Inside a delivery robot's cabinet, the metal pillar on each side shows its screws and edges to whoever loads the shelves. This part covers it. 400 a year.

Measured from the cabinet floor (z 0) and the pillar's centre line (y 0):
- The pillar's inner face is flat for y ±40. Beyond it, out to y ±60, it steps back 14 mm for the door panes and their clamp bars.
- Pane screws, M4 with 7.6 mm heads, sit in those steps at y ±50, z 222.5 to 622.5 every 100 mm. They are driven after this part is on.
- Shelf brackets press on it, with M5 screws into the pillar at y ±26, z 168 and 371.5. Each shelf carries 10 kg.
- A roof cover starts at z 674.5 and should hide the upper end.
- Every millimetre of thickness comes off the shelf width.

It is a cover, so it should be thin, flat and cheap: 2 mm black ABS sheet, routed, 114 x 679 mm, bonded to the pillar's flat face. A laser would melt the edges, and ABS gives off hydrogen cyanide under it.

At 114 mm it is wider than that face and hides nearly all of the clamp bars too. The pane screws go in later, so ten 8.5 mm holes let their 7.6 mm heads and the key through.

The shelf screws pass through 6 mm holes and squeeze the sheet between bracket and pillar. Thin sheet helps here as well. Each M5 screw carries about 30 N across a 2 mm gap, or 120 N with a full tray at one end, which hardly bends it. A thick soft layer would let the shelf sag.

The lower end stops 0.5 mm above the floor, so the sheet never stands on it. The upper end runs 5 mm into the roof cover, and no cut edge shows there.

The model, in CadQuery:

```python
"""Pillar liner, where it stands in the robot: z counts from the ground, with the cabinet floor at 375.5, and x from the robot's middle, with the pillar's inner face at 190."""

import cadquery as cq

PLATE = 6  # top, floor and roof plates
GLUE = 0.1
FLOOR_ROOM = [(3, 348), (4.7, 381.5), (21, 381.5), (27, 375.5)]
FLOOR_Z = (FLOOR_ROOM[-1][1] - PLATE, FLOOR_ROOM[-1][1])
PILLAR_X = (190, 214)
PILLAR_HALF = 60
LINER_T = 2
PANE_SCREWS = [(50, 598 + 100 * k) for k in range(5)]
SHELVES_Z = (568.5, 772)
SHELF_SCREW = (26, 25)
ROOF_RING_Z = 1077
ROOF_PAN = [(21, 1050), (1, ROOF_RING_Z - GLUE)]


def both(points):
    return [*points, *[(-x, y) for x, y in points]]


SHELF_SCREWS = [(m * SHELF_SCREW[0], z - SHELF_SCREW[1]) for z in SHELVES_Z for m in (1, -1)]
LINER_X = PILLAR_X[0] - LINER_T
LINER_Z = (FLOOR_Z[1] + 0.5, ROOF_PAN[0][1] + 5)

liner = (
    cq.Workplane("YZ", origin=(LINER_X, 0, 0))
    .moveTo(0, sum(LINER_Z) / 2)
    .rect(2 * (PILLAR_HALF - 3), LINER_Z[1] - LINER_Z[0])
    .extrude(LINER_T)
    .pushPoints(SHELF_SCREWS)
    .circle(6 / 2)
    .cutThruAll()
    .pushPoints(both(PANE_SCREWS))
    .circle(8.5 / 2)
    .cutThruAll()  # the panes' screws pass
)

result = liner
```
